Cameras of up to 400 g hang under our drone's nose on soft mounts. This part joins the two. Its datum is the middle of the mounts.

Above it are four silicone dampers, at 35 mm to each side and 25 mm fore and aft. Each buttons into a 6 mm hole, and its groove is made for 1 mm of thickness. The camera comes from below with four M3 screws on a 30 mm square; crews change it in the field and can't reach the top side. At full thrust the camera pulls 12 N. A radio's cooler hangs 5.5 mm above the part and must not be touched. Outdoor use, dust and spray included, 100 a year.

The dampers' groove asks for 1 mm, and 3 N at each damper needs no more. I use 6061-T6 sheet, routed to shape and anodised against the weather.

Since nobody can hold a nut on top, the four camera holes are 4.2 mm and take self-clinching M3 nuts. These work in sheet from 1 mm up and stand only 1.5 mm high, so they stay clear of the cooler.

The main field is 84 x 64 mm, which leaves 4 mm of metal outside each damper hole. A 22 mm square window in the middle and a 14 x 32 mm one on each side save weight. The strips left between them run past the nuts to the dampers. A tapered tongue with three small windows reaches 17 mm further forward.

The model, in CadQuery:

```python
"""Payload plate."""

import cadquery as cq

PRESS_NUT_HOLE = 4.2
PLATE = 1
PLATE_CORNER = 4
DAMPER_X = 35
DAMPER_YS = (-220, -170)
DAMPER_HOLE = 6
PAYLOAD_Y = sum(DAMPER_YS) / 2
PAYLOAD_W, PAYLOAD_L, TONGUE_W, TONGUE_L, PAYLOAD_BOLT = 84, 64, 46, 17, 15


def corners(x, y, centre=0):
    return [(sx * x, centre + sy * y) for sy in (-1, 1) for sx in (-1, 1)]


def pair(x, y):
    return [(-x, y), (x, y)]


def both_sides(half):
    """The corners of an outline that is symmetric about x = 0, from those of its right half."""
    return [*half, *[(-x, y) for x, y in reversed(half)]]


DAMPERS = [p for y in DAMPER_YS for p in pair(DAMPER_X, y)]


def flat_plate(plate, windows, holes, thick=PLATE):
    """A routed plate: windows as (middle, width, length), holes as {diameter: places}."""
    for (x, y), width, length in windows:
        window = (
            cq.Workplane("XY")
            .box(width, length, thick, centered=(True, True, False))
            .edges("|Z")
            .fillet(min(PLATE_CORNER, min(width, length) / 2 - 0.2))
        )
        plate = plate.cut(window.translate((x, y, 0)))
    for d, places in holes.items():
        plate = plate.cut(cq.Workplane("XY").pushPoints(places).circle(d / 2).extrude(thick))
    return plate


front = -PAYLOAD_L / 2
outline = (
    cq.Workplane("XY")
    .polyline(both_sides([(7, front - TONGUE_L), (TONGUE_W / 2 - 3, front - 8), (TONGUE_W / 2, front), (PAYLOAD_W / 2, front), (PAYLOAD_W / 2, -front)]))
    .close()
    .extrude(PLATE)
)
outline = outline.edges("|Z").filter(lambda e: e.Center().y > front - 1).fillet(PLATE_CORNER)
outline = outline.edges("|Z").filter(lambda e: e.Center().y < front - 7).fillet(14)
windows = [((0, 0), 22, 22), *[(p, 11, 4.4) for p in pair(9, front - 5.5)], ((0, front - 12.5), 10, 3.6), *[(p, 14, 32) for p in pair(29, 0)]]

result = flat_plate(outline, windows, {PRESS_NUT_HOLE: corners(PAYLOAD_BOLT, PAYLOAD_BOLT), DAMPER_HOLE: [(x, y - PAYLOAD_Y) for x, y in DAMPERS]})
```
